Design the fixed core of a drone motor. It carries the stator outside and the rotor's bearings inside. Heights are in mm from the face that sits on the arm.

- Arm: four M3 screws, evenly spaced, come up from below on a 19 circle, through 7 of arm; an 8 hole in the arm's centre gives access to the rotor's retaining screw.
- Stator: bore 14, from 8 to 23, bonded on. Its windings hang down to 5.7, and three 2.3 leads come off them.
- Bearings: two, 5 x 11 x 5, at 3 to 8 and 19 to 24. The lower one takes the lift, upward.
- Rotor: a ring of 33.9 bore comes down to 5.5.

Lift is 45 N and torque 0.9 N m. The windings need air from below. Volume: 8,000 a year.

Both bearings and the stator must share one axis, or the narrow air gap suffers. So this is a turned part, in 7075-T6 aluminium, with all three seats cut true to one another.

The bearing seats are 10.99 mm, a light press on the outer rings, and stop at shoulders where the bore drops to 9.6 mm. The lower bearing pushes up against its shoulder, so the lift goes metal to metal into the base. The tube is 13.96 mm outside, which leaves 0.02 mm all round for adhesive. The bond has an easy life: 0.9 N m at 7 mm radius is 129 N over 660 mm², or 0.2 MPa. A 15.4 mm step stops the stator at its height.

The foot is 32 mm across and 5 mm thick, so it ends 0.5 mm below the rotor's ring. Four 13 mm scallops let air in and the leads out, and leave four feet with bores for the M3 threads.

CAD program (FreeCAD, mm):

```python
"""Motor base."""

import math
import FreeCAD as App
import Part
from FreeCAD import Vector

MOTOR_CIRCLE = 19
BASE_D, BASE_T, BASE_BEVEL, SCALLOP_D, SCALLOP_AT = 32, 5, 1, 13, 16
STATOR_Z = 8
STATOR_BORE = 14
TUBE_D, TUBE_TOP, TUBE_BORE, SHOULDER_D = STATOR_BORE - 0.04, 24, 9.6, 15.4
BEARING_D = 11
BEARING_W = 5
LOWER_BEARING_Z = 3
BEARING_SEAT_D = BEARING_D - 0.01
LEAD_IN = 0.3
ROTORS = {  # the drone's four motors; only the first two numbers of each are used here, as signs that place the four screw bores
    "rear right": (-1, 1, -1, 1.5), "front right": (-1, -1, 1, 92), "front left": (1, -1, -1, 98.5), "rear left": (1, 1, 1, 62)}
CORNERS = [(side, end) for side, end, _, _ in ROTORS.values()]


def four(x, y):
    return [(side * x, end * y) for side, end in CORNERS]


def square(pitch, y=0):
    return [(u, y + v) for u, v in four(pitch / 2, pitch / 2)]


def bolt_circle(d):
    return square(d / math.sqrt(2))


def half_section(points):
    """A section (radius, z) to revolve about Z."""
    return Part.Face(Part.makePolygon([Vector(r, 0, z) for r, z in points + points[:1]]))


def hole(x, y, d):
    return Part.makeCylinder(d / 2, TUBE_TOP + 2, Vector(x, y, -1))


seat, bore, tube, c = BEARING_SEAT_D / 2, TUBE_BORE / 2, TUBE_D / 2, LEAD_IN
lower, upper = LOWER_BEARING_Z + BEARING_W, TUBE_TOP - BEARING_W
base = half_section([
    (seat + c, 0), (BASE_D / 2 - c, 0), (BASE_D / 2, c), (BASE_D / 2, BASE_T - BASE_BEVEL), (BASE_D / 2 - BASE_BEVEL, BASE_T), (SHOULDER_D / 2, BASE_T), (SHOULDER_D / 2, STATOR_Z),
    (tube, STATOR_Z), (tube, TUBE_TOP - c), (tube - c, TUBE_TOP), (seat + c, TUBE_TOP), (seat, TUBE_TOP - c), (seat, upper), (bore, upper),
    (bore, lower), (seat, lower), (seat, c)]).revolve(Vector(0, 0, 0), Vector(0, 0, 1), 360)
# cooling air comes in here, and the leads go out
for x, y in [(SCALLOP_AT, 0), (0, SCALLOP_AT), (-SCALLOP_AT, 0), (0, -SCALLOP_AT)]:
    base = base.cut(hole(x, y, SCALLOP_D))
for x, y in bolt_circle(MOTOR_CIRCLE):
    base = base.cut(hole(x, y, 3))

result = base
Part.show(result)
```
